One side of a robot's wrist housing is open, and cables coil inside it round the tilt axis. A cover closes that side and carries the hose that leads on to the tool.

Datum: the tilt axis, on the housing's milled face; x points toward the tool.

- The face's outline has a nose of radius 168 about the datum and a tail of radius 116 about x = −450, joined by flanks of radius 1,000, with straight tangents between the arcs. It is 346 mm across, at x = −110.
- Fourteen M6 threads, 12 deep, are spaced evenly on a line 11 mm inside that outline, the first at the tail's tip.
- Cables and their clips stand up to 25 mm above the face.
- Hoses and a cable leave through an 80 mm rubber grommet at x = −445.
- A hose ring stands outside at x = −310, on two M8 screws at y = ±25. They reach 16 mm into the cover. The hose pulls on it with 200 N, 78 mm up.
- Dust and splashes; the cables are sealed themselves.
- Yearly need: 500.

A shallow lid, 734 mm long, has to carry a hose ring without drumming. The wrist is the worst place for weight on the arm, so it is aluminium A356. Sand casting gives the domed shape and the inner bosses at once; only the rim is faced and the holes are drilled.

The cover is 54 mm high with a 7 mm roof, which leaves 47 mm inside over cables that need 25. Its sides slope inward to a flat top, so the corners that swing past other things are cut back. That top is still wide enough for the ring's foot.

The rim is 20 mm wide and takes the M6 screws, whose heads sit in pockets on 10 mm of metal. Two bosses under the roof make 16 mm of thread for the ring's M8 screws; the bare roof would give only 7.

The grommet's hole is cored, not machined. There is no gasket, since the cables inside need none.

The part in FreeCAD (millimetres):

```python
"""Cable cover."""

import math
import FreeCAD as App
import Part
from FreeCAD import Vector

STOCK = 3  # on cast faces that are machined
CLEAR = {6: 6.6}
SINK = {6: 11}


def polar(r, angle):
    return Vector(r * math.cos(math.radians(angle)), r * math.sin(math.radians(angle)), 0)


def outline(circles, inset=0, height=0):
    """A band drawn tight round circles (x, y, r), anticlockwise."""
    circles = [(Vector(x, y, height), r - inset) for x, y, r in circles]
    normals = []
    for (a, p), (b, q) in zip(circles, circles[1:] + circles[:1]):
        d = b - a
        normals.append(math.degrees(math.atan2(d.y, d.x) - math.acos((p - q) / d.Length)))
    edges = []
    for k, (centre, r) in enumerate(circles):
        come, go = normals[k - 1], normals[k]
        sweep = (go - come) % 360
        ahead, s = circles[(k + 1) % len(circles)]
        edges.append(Part.Arc(*[centre + polar(r, come + sweep * f) for f in (0, 0.5, 1)]).toShape())
        edges.append(Part.LineSegment(centre + polar(r, go), ahead + polar(s, go)).toShape())
    return Part.Wire(edges)


def slab(circles, layers):
    """A body lofted through layers (height, inset)."""
    return Part.makeLoft([outline(circles, inset, h) for h, inset in layers], True, True)


RING_FOOT = 50
FLANK_X, FLANK_R = -110, 1000


def oval(nose, flank, tail_x, tail):
    """An outline of four arcs: round the wrist centre, the two flanks (flank is their half height), and the tail."""
    return [(0, 0, nose), (FLANK_X, flank - FLANK_R, FLANK_R), (tail_x, 0, tail), (FLANK_X, FLANK_R - flank, FLANK_R)]


FAR_OVAL = oval(168, 173, -450, 116)


def point_along(edges, distance):
    for edge in edges:
        if distance <= edge.Length:
            return edge.valueAt(edge.getParameterByLength(distance))
        distance -= edge.Length
    return edges[-1].valueAt(edges[-1].LastParameter)


def round_rim(circles, inset, count):
    """Evenly spaced places round such an outline, the first at its rear tip."""
    edges = outline(circles, inset).OrderedEdges
    total = sum(edge.Length for edge in edges)
    start = sum(edge.Length for edge in edges[:4]) + edges[4].Length / 2  # the middle of the tail arc
    return [point_along(edges, (start + total * k / count) % total) for k in range(count)]


FAR_SCREWS = round_rim(FAR_OVAL, 11, 14)
CABLE_COVER_HIGH, GROMMET_HOLE = 54, 80
WRIST_RING_AT, HOSE_OUTLET = Vector(-310, 0, CABLE_COVER_HIGH), Vector(-445, 0, CABLE_COVER_HIGH)
RING_SCREWS = [WRIST_RING_AT + Vector(0, y, 0) for y in (-RING_FOOT / 2, RING_FOOT / 2)]


def cable_cover_pattern():
    return slab(FAR_OVAL, [(-STOCK, 0), (10, 0.5), (40, 30), (CABLE_COVER_HIGH, 56)])


def cable_cover_core():
    core = slab(FAR_OVAL, [(-30, 23), (-STOCK, 20), (18, 20), (34, 35), (CABLE_COVER_HIGH - 7, 58)])
    # bosses for the wrist ring's screws
    return core.cut([Part.makeCone(10, 12, 16, at - Vector(0, 0, 16)) for at in RING_SCREWS])


cover = cable_cover_pattern().cut(cable_cover_core())
cover = cover.cut(Part.makeCylinder(GROMMET_HOLE / 2, 30, HOSE_OUTLET - Vector(0, 0, 14)))

# the machined underside
cover = cover.cut(Part.makeBox(870, 460, 12, Vector(-640, -230, -12)))

# M6 clearance holes round the rim, with sunk heads
holes = []
for at in FAR_SCREWS:
    shank = Part.makeCylinder(CLEAR[6] / 2, 17, at - Vector(0, 0, 1))
    head = Part.makeCylinder(SINK[6] / 2, 20, at + Vector(0, 0, 10))
    holes.append(shank.fuse(head))

# M8 threads for the wrist ring, drawn at their major diameter
holes += [Part.makeCylinder(8 / 2, 18, at - Vector(0, 0, 17)) for at in RING_SCREWS]
cover = cover.cut(holes)

result = cover
Part.show(result)
```
